The stroke hinge of a flapping wing joins a fixed post to the rocker that carries the wing. It must have no play, and it also acts as one of the springs that return the wing.

Measured from the hinge axis:
- Post side: bonded on both faces from 0.5 to 1.2 mm, 1.7 mm wide.
- Rocker side: the same bonds, on the opposite side of the axis.
- The 1.0 mm between the bonds is free to bend.
- The wing rests at 12° and swings to 37° either side of straight, 330 times a second.
- Wanted stiffness: 0.14 to 0.20 N mm/rad.
- Push or pull along the part: up to 1.0 N, without buckling.
- Full swing is used in short bursts only.

Forty a year are needed, two for each robot.

Thickness is the whole question here, and three demands settle it. The part is a strip of polyimide film (2.8 GPa), 1.7 mm wide like its bonds.

At 0.075 mm the bending stiffness over 1.0 mm is 0.17 N mm/rad, in the middle of the wanted range. Treated as a pinned strut, the free length buckles at 1.65 N, above the 1.0 N load. At 37° the surface strain is 0.0375 × 0.65 / 1.0 = 2.4%, below the yield near 3% but close enough that full swing belongs in bursts.

The neighbouring gauges fail. A 0.05 mm film would buckle at 0.5 N, and a 0.1 mm film would strain by 3.2%.

The strip is 2.4 mm long: two bonded ends of 0.7 mm and the free millimetre. It is laser-cut flat, with no crease to start a crack, and takes its 12° bend elastically when fitted.

The model, in FreeCAD:

```python
"""Anchor film, drawn as fitted, with its 12 degree bend; it is cut flat.
The origin is at the middle of the film's post-side end, and the hinge axis runs along z at x = 1.2."""

import math
import FreeCAD as App
import Part
from FreeCAD import Vector

WING_REST = 12  # from radial, with the voltage off; the drive's mean push centres the stroke on radial
LINK_WIDTH = 1.7
ROCKER_END = 1.2  # from the stroke axis
FILM = 0.075


def polar(length, angle):
    return Vector(length * math.cos(math.radians(angle)), length * math.sin(math.radians(angle)), 0)


PIVOT = 1.0  # the film's free length at the cage
ANCHOR_BOND = ROCKER_END - PIVOT / 2

radius = PIVOT / math.radians(WING_REST)
centre = Vector(ANCHOR_BOND, radius, -LINK_WIDTH / 2)


def side(off):
    """One side of the film's edge view, off from the middle line: the ends of its straights and the middle of its bend."""
    first, middle, last = [centre + polar(radius - off, WING_REST * k / 2 - 90) for k in range(3)]
    return first - polar(ANCHOR_BOND, 0), first, middle, last, last + polar(ANCHOR_BOND, WING_REST)


a, b, c, d, e = side(-FILM / 2)
p, q, r, s, t = side(FILM / 2)

profile = Part.Wire([
    Part.LineSegment(a, b).toShape(),
    Part.Arc(b, c, d).toShape(),
    Part.LineSegment(d, e).toShape(),
    Part.LineSegment(e, t).toShape(),
    Part.LineSegment(t, s).toShape(),
    Part.Arc(s, r, q).toShape(),
    Part.LineSegment(q, p).toShape(),
    Part.LineSegment(p, a).toShape(),
])
strip = Part.Face(profile).extrude(Vector(0, 0, LINK_WIDTH))

result = strip
Part.show(result)
```
